Each flank of our breathing dinosaur is a panel of four upright ribs joined by lengthwise tubes. A push rod moves the panel, and this part takes the rod's force into it. Two per figure, 24 a year.

Datum is the centre of the rod's M8 bolt, which lies along the figure; y points outward, z up. The rod end's ball is held off your part by a 5 mm spacer, and the rod's line runs 11 from its face.

The lowest lengthwise tube, 16 across, runs parallel to the bolt at about y 26, z 47. One rib, also a 16 tube, lies against the face on the rod's side. It comes down past the bolt, about 35 outward of it, and ends near y 31, z −29.

The rod pushes and pulls with about 630 N at the drive's rating. One rib alone must not take it.

If the lug were fixed to the rib alone, that rib would bend and the other three would lag. So the lengthwise tube passes through the lug, in a hole of 16.4, and is welded there; it hands the push on to all four ribs. The lug also laps the end of its own rib and is welded along it.

The plate is 5 mm S235, cut by laser. Its outline joins a radius of 14 round the bolt, 20 round the tube and 11 at the rib's end, with the space between filled. That leaves nearly 12 mm of steel round the tube's hole. The bolt's hole is 9.

The rod runs 13.5 from the plate's middle and bends it with 630 × 13.5 = 8.5 N m. Across the 19 mm of steel beside the bolt's hole, that is 8,500 / (19 × 5² / 6) = 107 MPa, against 235.

The model, in FreeCAD:

```python
"""Rib lug. It laps the last straight of a rib; the lowest stringer is welded through it, and shares the rod's push among all ribs.
The plate is drawn flat, from the bolt's centre: x here is the brief's y (outward), y is its z (up). z runs along the bolt; rib and rod lie on the face at z = 5."""

import math
import FreeCAD as App
import Part
from FreeCAD import Vector

BODY = (
    (0, 1562, 0, 1618, 22, 0, 2, 0),
    (280, 1541, 280, 1674, 50, -0.05, 2, 0),
    (670, 1538, 670, 1768, 85, -0.1, 2, 0.05),
    (1060, 1547, 1060, 1890, 124, -0.1, 2, 0.1),
    (1450, 1594, 1450, 2040, 163, -0.1, 2, 0.15),
    (1850, 1658, 1850, 2176, 200, -0.1, 2, 0.2),
    (2240, 1735, 2240, 2334, 240, -0.1, 2, 0.25),
    (2620, 1779, 2620, 2502, 286, -0.1, 2, 0.3),
    (3000, 1720, 3000, 2735, 348, -0.05, 2.1, 0.35),
    (3400, 1594, 3400, 2936, 408, 0, 2.2, 0.4),
    (3800, 1545, 3800, 3048, 450, 0, 2.2, 0.4),
    (4200, 1616, 4200, 3120, 510, -0.05, 2.2, 0.4),  # row 11
    (4600, 1700, 4600, 3168, 566, -0.1, 2.2, 0.4),
    (5000, 1757, 5000, 3192, 540, -0.1, 2.2, 0.4),
    (5350, 1818, 5350, 3180, 462, -0.1, 2.2, 0.35),
    (5680, 1936, 5660, 3130, 415, -0.1, 2.2, 0.3),
    (5960, 2130, 5880, 3060, 362, -0.05, 2.1, 0.15),  # row 16: chest
    (6190, 2335, 6035, 3038, 296, 0, 2, 0.05),
    (6385, 2490, 6140, 3085, 258, 0, 2, 0),
    (6570, 2675, 6218, 3205, 234, 0, 2, 0),
    (6700, 2900, 6308, 3400, 216, 0, 2, 0),  # row 20: middle of the neck
    (6792, 3124, 6422, 3615, 205, 0, 2, 0),
    (6858, 3295, 6555, 3812, 203, 0, 2, 0),
    (6940, 3408, 6700, 3968, 210, 0, 2.1, 0),
    (7040, 3452, 6860, 4058, 220, -0.05, 2.2, 0),
    (7140, 3488, 7010, 4146, 226, -0.08, 2.3, 0),  # row 25: back of the skull
    (7250, 3492, 7200, 4156, 216, -0.08, 2.4, 0),
    (7370, 3488, 7370, 4142, 196, -0.12, 2.4, 0),
    (7490, 3484, 7490, 4056, 172, -0.2, 2.3, 0.1),
    (7610, 3490, 7610, 3968, 148, -0.25, 2.2, 0.15),
    (7720, 3512, 7720, 3868, 138, -0.35, 2.1, 0.15),  # row 30: root of the bill
    (7810, 3530, 7810, 3756, 146, -0.4, 2.1, 0.1),
    (7900, 3540, 7900, 3684, 136, -0.35, 2.1, 0),
    (7975, 3546, 7975, 3630, 120, -0.3, 2.1, 0),
)
SKIN = 28
EZ = Vector(0, 0, 1)
RIB = 16  # diameter
BAR = 14  # diameter
SLIP = 0.4
CLEARANCE = {3: 3.4, 4: 4.5, 5: 5.5, 6: 6.6, 8: 9, 10: 11, 12: 13, 14: 15}
THIN_PLATE = 5
BREATHING = Vector(4700, 0, 2200)
RIB_HINGE = (90, 2980)
RIB_PIN_Y = 470
RIB_ROW = 12.8
RIB_END = 2100


def course(rows):
    """How far along each row lies, and the slopes of a smooth curve through all of them."""
    run = [0]
    for a, b in zip(rows, rows[1:]):
        run.append(run[-1] + (math.dist(a[:2], b[:2]) + math.dist(a[2:4], b[2:4])) / 2)
    spans = [b - a for a, b in zip(run, run[1:])]
    rates = [[(v - u) / h for u, v in zip(a, b)] for a, b, h in zip(rows, rows[1:], spans)]
    slopes = [rates[0], *rates]
    for _ in range(20):
        for k in range(1, len(rows) - 1):
            g = spans[k] / (spans[k - 1] + spans[k])
            slopes[k] = [(g * (3 * p - a) + (1 - g) * (3 * q - b)) / 2 for p, q, a, b in zip(rates[k - 1], rates[k], slopes[k - 1], slopes[k + 1])]
    return run, slopes


def along(rows, number):
    """The distance along the form of a row number."""
    run, k = course(rows)[0], min(int(number), len(rows) - 2)
    return run[k] + (number - k) * (run[k + 1] - run[k])


def row_at(rows, s, wall=0):
    """The section at the distance s; with wall, that of the room inside."""
    run, slopes = course(rows)
    k = min(max(sum(r <= s for r in run) - 1, 0), len(rows) - 2)
    h = run[k + 1] - run[k]
    t = (s - run[k]) / h
    row = [(1 + 2 * t) * (1 - t) ** 2 * a + t * (1 - t) ** 2 * h * p + t * t * (3 - 2 * t) * b + t * t * (t - 1) * h * q for a, b, p, q in zip(rows[k], rows[k + 1], slopes[k], slopes[k + 1])]
    if wall:
        dx, dz = row[2] - row[0], row[3] - row[1]
        f = min((1.15 + row[7]) * wall / math.hypot(dx, dz), 0.42)
        row = [row[0] + f * dx, row[1] + f * dz, row[2] - f * dx, row[3] - f * dz, max(row[4] - wall, 0.2 * row[4]), *row[5:8]]
    return row


def rim(row, h):
    """Half width of a section's outline at the height h."""
    return row[4] * max(1 - abs(h) ** row[6], 0) ** (1 / row[6]) * (1 + row[5] * h) * (1 - row[7] / (1 + math.exp((0.82 - h) / 0.07)))


def heights(row, count):
    """Heights that divide a half outline evenly."""
    return [-math.cos(a) * (abs(math.cos(a)) ** row[6] + abs(math.sin(a)) ** row[6]) ** (-1 / row[6]) for a in (math.pi * k / count for k in range(count + 1))]


def polar(radius, angle):
    return Vector(radius * math.cos(math.radians(angle)), radius * math.sin(math.radians(angle)), 0)


def lobes(*circles):
    """The outline round circles (x, y, radius), taken counterclockwise, each joined to the next by its outer tangent."""
    sides = []
    for (x0, y0, r0), (x1, y1, r1) in zip(circles, circles[1:] + circles[:1]):
        way, spread = math.degrees(math.atan2(y1 - y0, x1 - x0)), math.degrees(math.acos((r0 - r1) / math.hypot(x1 - x0, y1 - y0)))
        angle = way - spread
        sides.append((Vector(x0, y0, 0) + polar(r0, angle), Vector(x1, y1, 0) + polar(r1, angle), angle))
    edges = []
    for (x, y, radius), before, after in zip(circles, sides[-1:] + sides[:-1], sides):
        middle = before[2] + (after[2] - before[2]) % 360 / 2
        edges.append(Part.Arc(before[1], Vector(x, y, 0) + polar(radius, middle), after[0]).toShape())
        edges.append(Part.LineSegment(after[0], after[1]).toShape())
    return Part.Face(Part.Wire(edges))


def plate(shape, thickness, *holes):
    """A cut plate; holes: a diameter and its places."""
    piece = shape.extrude(Vector(0, 0, thickness))
    for diameter, places in holes:
        for x, y in places:
            piece = piece.cut(Part.makeCylinder(diameter / 2, thickness, Vector(x, y, 0)))
    return piece


ORIGIN = [(0, 0)]


def wall_line(row, count):
    """Corners (up the section, half width) of a polygon whose rounded bends follow the section."""
    fine = [Vector(math.dist(row[:2], row[2:4]) * (h + 1) / 2, rim(row, h), 0) for h in heights(row, 24 * count)]
    points = [fine[round(k * (len(fine) - 1) / count)] for k in range(count + 1)]
    points = [Vector(points[0].x, 0, 0), *(b + (b - (a + c) / 2) / 4 for a, b, c in zip(points, points[1:], points[2:])), Vector(points[-1].x, 0, 0)]
    return [Vector(round(p.x), round(p.y), 0) for p in points]


def rib_corners():
    """(y, z) of a breathing rib: over its hinge bar, then down the inside of the flank."""
    row = row_at(BODY, along(BODY, RIB_ROW), SKIN + RIB / 2)
    flank_line, top = [Vector(p.y, p.x + round(row[1]), 0) for p in wall_line(row, 14)[::-1]], RIB_HINGE[1] + (BAR + RIB) / 2 + 0.05
    shoulder = rim(row, 2 * (top - row[1]) / (row[3] - row[1]) - 1)
    return [Vector(RIB_HINGE[0] - 20, top, 0), Vector(round(shoulder), top, 0), *(p for p in flank_line if RIB_END < p.y < top - 70)]


def rib_stringers():
    """(y, z) of a breathing panel's stringers: inside every other straight of its ribs, and inside the last."""
    corners = rib_corners()
    straights = list(zip(corners, corners[1:]))
    return [(a + b) / 2 + (b - a).normalize().cross(EZ) * (RIB + 0.05) for a, b in [*straights[1:-1:2], straights[-1]]]


a, b = (p - Vector(RIB_PIN_Y, BREATHING.z, 0) for p in (rib_stringers()[-1], rib_corners()[-1] - Vector(7, 0, 0)))
shape = lobes((0, 0, 14), (b.x, b.y, 11), (a.x, a.y, 20))

result = plate(shape, THIN_PLATE, (CLEARANCE[8], ORIGIN), (RIB + SLIP, [(a.x, a.y)]))
Part.show(result)
```
